Each end of a hospital child cot has a horizontal member at the top, which ties the two corner posts together and is what a carer holds to push the cot.

Requirements, measured from the member's middle:

- The posts are vertical round tubes, 30 mm in diameter, with axes 297 mm to either side. The member is welded between them. Each post has a 5 mm vent hole in its wall, which opens into the member's end on its axis.
- The bent infill tube below is welded to its underside at three places: the middle and 164 mm to either side.
- It must carry 500 N down anywhere along it without lasting damage, and pass on 250 N along its length.
- A hand must close round it comfortably, with no edges.
- It is wiped daily with disinfectant.
- 1200 are needed a year.

A round tube suits both the hand and the cleaning cloth. I take 25 x 1.2 mm in S355. With 500 N in the middle of the 564 mm between the posts, and no help from the infill or the end welds, the moment is 500 x 564 / 4 = 70.5 N m. On 510 mm³ that is 138 MPa, against a yield of 355. The 250 N along the tube is negligible.

Each end is coped to a 15 mm radius about the post's axis, so that it wraps the post and the weld has a close joint all round. A square-cut end would touch a round post only along a line. The flanks of the cope reach 288 mm from the middle.

There are no other holes; the infill is welded to the plain underside, and the air heated by welding and baking escapes through the vents in the posts. The tube is sawn, coped on a mill, welded in the end frame's jig and powder coated.

The part in CadQuery (millimetres):

```python
"""Upper cross tube."""

import cadquery as cq

POST_Y = 297
POST_D = 30
RAIL_D, RAIL_WALL = 25, 1.2  # this tube
CROSS_END = POST_Y - 9

posts = (
    cq.Workplane("XY")
    .workplane(offset=-RAIL_D)
    .pushPoints([(0, -POST_Y), (0, POST_Y)])
    .circle(POST_D / 2)
    .extrude(2 * RAIL_D)
)

result = (
    cq.Workplane("ZX")
    .workplane(offset=-CROSS_END)
    .circle(RAIL_D / 2)
    .circle(RAIL_D / 2 - RAIL_WALL)
    .extrude(2 * CROSS_END)
    .cut(posts)
)
```
